Please design the pin on which a reel of brass contact strip turns, sticking out level from the side of a frame.

The frame bar is a 40 mm slotted aluminium section with a 9 mm cross hole at that place. From its face outward come the reel (20 mm bore, 78 mm wide), a felt brake washer (3 mm, squeezed to 2.6) and a 16 mm wide clamping collar. The collar has a 20 mm bore and one radial M6 screw. The reel must run clear of the bar by at least 5 mm.

A full reel weighs 8.2 kg and turns in short pulls, a few degrees at a time. Operators change reels by hand, with the collar off. Dry factory air. Ten a year.

An 8.2 kg reel hangs with its middle 39 mm from the foot's shoulder: 80 N x 39 mm is 3.1 N m. On a 19.9 mm pin with an 8 mm hole that gives about 4 MPa, so the reel's bore sets the diameter, with 0.1 mm of play for easy changing.

The foot is a flange 36 mm across and 6 mm thick. It bridges the bar's slot, bears on both its lips and holds the reel 6 mm off the bar.

An M8 thread, 24 mm deep, takes a screw through the bar's cross hole, so nothing stands in the way at the loading end.

Reel, squeezed felt and collar end at 102.6 mm. The pin is 103 mm long, and its last millimetre is tapered to lead the reel on. It is C45, turned and tapped, then blackened against rust. The collar's screw grips the plain round.

The part in FreeCAD (millimetres):

```python
"""Reel spindle."""

import FreeCAD as App
import Part
from FreeCAD import Vector

REEL = (480, 78, 4)
SPINDLE = 20


def half_section(points):
    """Half the section of a round body about the z axis, from (diameter, z) corners."""
    corners = [Vector(d / 2, 0, z) for d, z in points]
    return Part.Face(Part.makePolygon(corners + corners[:1]))


SPINDLE_PROFILE = [(8, 0), (36, 0), (36, 6), (SPINDLE - 0.1, 6), (SPINDLE - 0.1, REEL[1] + 24), (SPINDLE - 2, REEL[1] + 25), (0, REEL[1] + 25), (0, 24), (8, 24)]

result = half_section(SPINDLE_PROFILE).revolve(Vector(0, 0, 0), Vector(0, 0, 1), 360)
Part.show(result)
```
